Abrasive that settles in a blasting cabinet's sump must be hosed out through the bottom. This calls for an outlet in the sump's floor.
- Datum: the floor's underside, on the outlet's axis.
- The floor is stainless sheet, 3 mm thick, with a 40 mm hole.
- A polyurethane lining is poured on the floor afterwards, and leaves a 36 mm hole over the outlet.
- The outlet is shut from below by a G1 screw plug to DIN 908 with 16 mm of thread. It seals on a copper ring, 39 x 33.3 x 2 mm.
- Slurry of 1.22 kg/l stands 290 mm deep over the floor.
- Nothing may stand up above the floor, or the last slurry would stay behind.
- The plug is opened by hand tool at each clean-out.
- Quantity: 50 a year.

A plug of this size feels only about 3 N from the slurry: 1.22 x 9.81 x 0.29 = 3.5 kPa on 868 mm². What matters is a flat seat for the ring, enough thread, and a weld that stays tight.

The socket is turned from 304 tube, so it welds to the stainless floor without a change of material. A 39.6 mm spigot, 3 mm long, centres it in the 40 mm hole and ends flush with the floor's upper face. Below it the body widens to 45 mm. This shoulder bears on the underside, sets the depth, and gives the weld an edge to run round.

The body reaches 15 mm down, and the G1 thread goes right through. With the 2 mm ring under its collar, the plug enters 14 mm, about six turns, and stops short of the floor. The lower face is 45 mm across, so the 39 mm ring lies on it completely. Outside the thread the body still has 5.9 mm of wall.

The model, in build123d:

```python
"""Sump socket. Tapped G1, and welded under the sump's floor, in which its spigot ends flush."""

from build123d import *

PLATE = 3  # the floor's thickness, and so the spigot's length
G1 = 33.249
SUMP_SOCKET_D = 45
SUMP_SOCKET_L = 15
SUMP_HOLE = 40


def outline(*points):
    """A closed outline through the points; a third number rounds that corner."""
    face = Face(Wire.make_polygon([(*p[:2], 0) for p in points]))
    face = face if face.normal_at().Z > 0 else Face(Wire.make_polygon([(*p[:2], 0) for p in points[::-1]]))
    for x, y, radius in [p for p in points if len(p) == 3]:
        face = face.fillet_2d(radius, face.vertices().sort_by_distance((x, y, 0))[:1])
    return Sketch([face])


def half_section(*points):
    """An outline of (radius, height), to be turned about z."""
    return Plane.XZ * outline(*points)


spigot = SUMP_HOLE / 2 - 0.2
with BuildPart() as part:
    revolve(half_section((G1 / 2, PLATE), (spigot, PLATE), (spigot, 0), (SUMP_SOCKET_D / 2, 0), (SUMP_SOCKET_D / 2, -SUMP_SOCKET_L), (G1 / 2, -SUMP_SOCKET_L)), Axis.Z)

result = part.part
```
